A stack of 24 disc springs, 28 mm outside and 14.2 mm inside, has to be pressed from 51.6 to 42.7 mm on an M14 × 1 threaded tail and held there for years at 2.2 to 3.5 kN. The part that does this bears on the outer edge of the last disc; from that face the tail runs on for 11.8 mm, and a fixed cap lies 18.3 mm away, toward which the whole pack travels 6 mm. It also has to keep the tail's free end central in a greased 30.5 mm bore, and a fitter tightens it with a hand spanner before the pack goes into that bore.

One turned nut does the pressing, the holding and the guiding. Its front 4 mm is a 30.3 mm collar, which backs the disc's 28 mm edge and runs in the bore with 0.2 mm of play. The rear 5 mm is milled to 24 mm across two flats, so an open spanner can wind it down almost 9 mm, nine turns of the thread.

The thread is engaged over the full 9 mm. At 3.5 kN the mean shear is about 3,500 / (π × 13 × 4.5) = 19 MPa, so strength is no limit, and thread lock is enough to hold the setting.

42CrMo4, quenched and tempered, gives a tough thread and a face that the disc's edge won't dent easily. The nut is blackened. Small chamfers on the collar lead it into the bore.

The part in CadQuery (millimetres):

```python
"""Spring nut. It winds the stack down to its fitted length, which sets the preload, and is thread-locked there."""

import cadquery as cq

BREAK = 0.5  # the outer edges are chamfered by half of this
TAIL_D = 14
NUT_D, NUT_L, NUT_COLLAR, NUT_FLATS = 30.3, 9, 4, 24  # the collar guides the tail in the 30.5 mm bore

nut = (
    cq.Workplane("YZ")
    .circle(NUT_D / 2)
    .extrude(NUT_L)
    .edges("%CIRCLE")
    .chamfer(BREAK / 2)
    .faces(">X")
    .workplane()
    .hole(TAIL_D)
)

flats = (
    cq.Workplane("YZ", origin=(NUT_COLLAR, 0, 0))
    .pushPoints([(-(NUT_FLATS + NUT_D) / 2, 0), ((NUT_FLATS + NUT_D) / 2, 0)])
    .rect(NUT_D, 2 * NUT_D)
    .extrude(NUT_L)
)

result = nut.cut(flats)
```
